The lever of a manual pod opener must stay where it is left at either end of its 60° swing. A bought ball plunger, fixed to the frame, presses up against this part, which turns with the lever's crank.
- Ball: 6 mm, hardened steel, 20 to 40 N, 2 mm stroke. It runs on a 32 mm radius about the pivot, over the whole swing.
- The lever is held at both ends. Leaving a hold may take 10 N at most at the grip, 225 mm from the pivot.
- The part is let into the underside of an aluminium disc, 7 mm thick. Its running face is flush with the disc and 0.2 mm above the plunger's body.
- Free area on the disc: radii 24 to 40 mm, over a sector of 100° with the two holds placed evenly in it.
- The opener stands in an ISO class 5 room. A film of grease, renewed yearly, is allowed.
- Yearly need: 100.

A small ball on a flat face presses very hard: (6 × 40 × 115,000² / (π³ × 3²))^⅓ gives a peak of about 2,250 MPa between steel faces. The softer aluminium disc would be dented, so the ball gets a track of its own, in 440C stainless steel hardened to 58 HRC.

The track is an arc, 10 mm wide and 2.8 mm thick. The blank is laser-cut, the seats are drilled and countersunk before hardening, and both faces are ground afterwards.

Each end has a 90° seat, 5.2 mm wide at the face. The ball touches it on a circle of 6 × cos 45° = 4.2 mm, about 0.5 mm inside the edge. Its tip sinks 1.36 mm, deeper than the 1.1 mm cone, so a 3 mm hole goes on through the track. With flanks at 45°, leaving a seat takes up to 40 × 32 / 225 = 5.7 N at the grip.

The ball presses the track into its pocket, so adhesive is enough to keep it there.

The part in build123d (millimetres):

```python
"""Detent track. Hardened and ground, with a seat at open and at locked; it runs with a film of PFPE grease."""

from build123d import *

LEVER_ANGLE = -17
LEVER_SWING = 60
DETENT_R = 32
DETENT_D = 5.2
DETENT_HOLE = 3
TRACK_W = 10
TRACK_T = 2.8
DETENTS = [Vector(0, DETENT_R).rotate(Axis.Z, -LEVER_ANGLE - swing) for swing in (0, LEVER_SWING)]  # on the crank: open, locked


def under(points, z):
    """Places on a face that looks down."""
    return [Location((x, y, z), (180, 0, 0)) for x, y in points]


def track_plan(width):
    """The way of the detent's ball over the crank."""
    with BuildSketch() as plan:
        with BuildLine(mode=Mode.PRIVATE):
            path = CenterArc((0, 0), DETENT_R, 90 - LEVER_ANGLE - LEVER_SWING, LEVER_SWING)
        SlotArc(path, width)
    return plan.sketch


with BuildPart() as track:
    extrude(track_plan(TRACK_W), TRACK_T)
    with Locations(*under([(seat.X, seat.Y) for seat in DETENTS], 0)):
        CounterSinkHole(DETENT_HOLE / 2, DETENT_D / 2, counter_sink_angle=90)

result = track.part
```
